This piece turns a gearmotor's 60 rpm and 1.5 N m into about 3 mm/s of nut travel that raises a crawler's camera, with up to 1.4 kN along it either way from the drive and 2 kN when a hand pushes or lifts the camera, and it must hold the load when the power fails. From the front face of its thrust bearing, a 3200 (10 x 30 x 14) that lies behind that face, the middle of a 24 mm long bronze nut travels from 17 to 51 mm, a 6802 bearing (15 x 24 x 5) stands at 89 to 94, and the motor's 8 mm shaft with a flat reaches in from the front as far as 79. A lever's two legs pass it 18 mm apart; the room is dry and greased, and 150 are made a year.

At 60 rpm, 3 mm/s means a 3 mm lead. On a Tr 14 x 3 thread the lead angle is atan(3/(π × 12.5)) = 4.4 degrees, below the friction angle of about 6 degrees at a coefficient of 0.1, so it locks without a brake. Over the nut's seven or so full turns the hand's 2 kN gives about 4.9 MPa on the flanks.

I turn it from 42CrMo4 and grind the bearing seats. The weakest section in the thrust's path, the tail's 8.6 mm undercut, carries 2 kN at 34 MPa. The thread runs from 1.2 to 66 mm, while the nut uses 5 to 63.

The 14 mm thread's end is the shoulder for the thrust bearing, and an M10 x 1 tail takes its nut. Alone that shoulder is too small: its chamfer ends it at 12.4 mm, where the bearing wants about 14, and the thread's groove breaks through nearly half of it. So the thread's end stands 1.2 mm ahead of the bearing, with a hardened support ring 10 x 16 x 1.2 between them. The groove leaves the ring about 28 mm² of shoulder, which carries 2 kN at 71 MPa. I ask the lift's designer to add the ring to the assembly, slipped onto the tail before the bearing. At the front the body grows to 17 mm, inside the lever's 18 mm, so that an 8 mm bore for the motor's shaft leaves enough wall for an M4 set screw. The 15 mm seat there takes the 6802.

The part in build123d (millimetres):

```python
"""Lift screw; z runs forward along it, and the thrust bearing's front face lies at z = -62. Its lead angle of 4.4 degrees locks itself. The lift's rated 30 N m are 880 N along it, and 2 MPa on the nut's flanks."""

import math
from build123d import *

LEAD = 0.5
SEAT = 0.01  # interference of a ball bearing's seat (k5, N7)
SCREW_D = 14
SCREW_LEAD = 3
SCREW_CORE = 10.5
SCREW_FLOOR = 0.96
SCREW_SEATS, SCREW_THREAD_END, SCREW_SET, THRUST_W = (-62, 27), 4, 21.5, 14  # places along the screw, and the thrust bearing's width
X, Y, Z = Vector(1, 0, 0), Vector(0, 1, 0), Vector(0, 0, 1)
DOWN = (Align.CENTER, Align.CENTER, Align.MAX)


def at(x, y, z, way=Z, turn=0, across=None):
    """A place whose z points that way; its x is the program's x, or y where it looks along x."""
    across = across or (Y if abs(way.X) > 0.9 else X)
    return Location(Plane((x, y, z), across, way)) * Rot(0, 0, turn)


def chamfered(points):
    """The corners of an outline; a third number chamfers that corner."""
    corners = []
    for before, p, after in zip(points[-1:] + points[:-1], points, points[1:] + points[:1]):
        for q in (before, after) if len(p) == 3 else ():
            share = p[2] / math.dist(p[:2], q[:2])
            corners.append((p[0] + (q[0] - p[0]) * share, p[1] + (q[1] - p[1]) * share))
        corners += [p] * (len(p) == 2)
    return corners


def outline(points, plane=Plane.XZ, radius=0):
    """A sketch through these corners. On the XZ plane it is the half section (r, z) of a turned piece."""
    with BuildSketch(plane, mode=Mode.PRIVATE) as sketch:
        with BuildLine():
            Polyline(*chamfered(points), close=True)
        make_face()
        if radius:
            fillet(sketch.vertices(), radius)
    return sketch.sketch


def drill(places, d, deep, lead=0):
    """Holes down the -z of each place, with a chamfer or countersink of that width."""
    with Locations(*places):
        Cylinder(d / 2, deep, align=DOWN, mode=Mode.SUBTRACT)
        if lead:
            Cone(d / 2, d / 2 + lead, lead, align=DOWN, mode=Mode.SUBTRACT)


def trapezoidal(floor, mouth, wide, start, end):
    """A right-handed 30 degree groove between two radii, which passes through +x at z = 0; wide is the width of its floor."""
    spread = abs(mouth - floor) * math.tan(math.radians(15))
    cut = outline([(floor, -wide / 2), (mouth, -wide / 2 - spread), (mouth, wide / 2 + spread), (floor, wide / 2)])
    turn = sweep(cut, Edge.make_helix(SCREW_LEAD, SCREW_LEAD, floor), is_frenet=True, mode=Mode.PRIVATE)
    for k in range(math.floor(start / SCREW_LEAD - 0.5), math.ceil(end / SCREW_LEAD + 0.5)):
        add(Pos(0, 0, k * SCREW_LEAD) * turn, mode=Mode.SUBTRACT)


SCREW_NECK, SCREW_TAIL = SCREW_CORE / 2 - 0.05, SCREW_SEATS[0] - THRUST_W
SCREW_THREAD_START = SCREW_SEATS[0] + 1.2  # a hardened support ring 10 x 16 x 1.2 lies between the thread's end and the thrust bearing
LIFT_SCREW = [(0, SCREW_TAIL - 8), (5, SCREW_TAIL - 8, 0.7), (5, SCREW_TAIL - 1.5), (4.3, SCREW_TAIL - 1.5), (4.3, SCREW_TAIL + 0.6), (4.85, SCREW_TAIL + 0.6), (5 + SEAT / 2, SCREW_TAIL + 1.4),
              (5 + SEAT / 2, SCREW_THREAD_START), (SCREW_D / 2, SCREW_THREAD_START, 0.8), (SCREW_D / 2, SCREW_THREAD_END), (SCREW_NECK, SCREW_THREAD_END), (SCREW_NECK, SCREW_THREAD_END + 8),
              (8.5, SCREW_THREAD_END + 8), (8.5, SCREW_SEATS[1]), (7.5 + SEAT / 2, SCREW_SEATS[1]), (7.5 + SEAT / 2, SCREW_SEATS[1] + 4.8, LEAD),
              (4.01, SCREW_SEATS[1] + 4.8, LEAD), (4.01, SCREW_SEATS[1] - 11.5), (0, SCREW_SEATS[1] - 11.5)]

with BuildPart() as screw:
    revolve(outline(LIFT_SCREW), Axis.Z)
    trapezoidal(SCREW_CORE / 2, SCREW_D / 2 + 0.3, SCREW_FLOOR, SCREW_THREAD_START, SCREW_THREAD_END)
    drill([at(0, 8.5, SCREW_SET, Y)], 4, 6)  # M4 set screw

result = screw.part
```
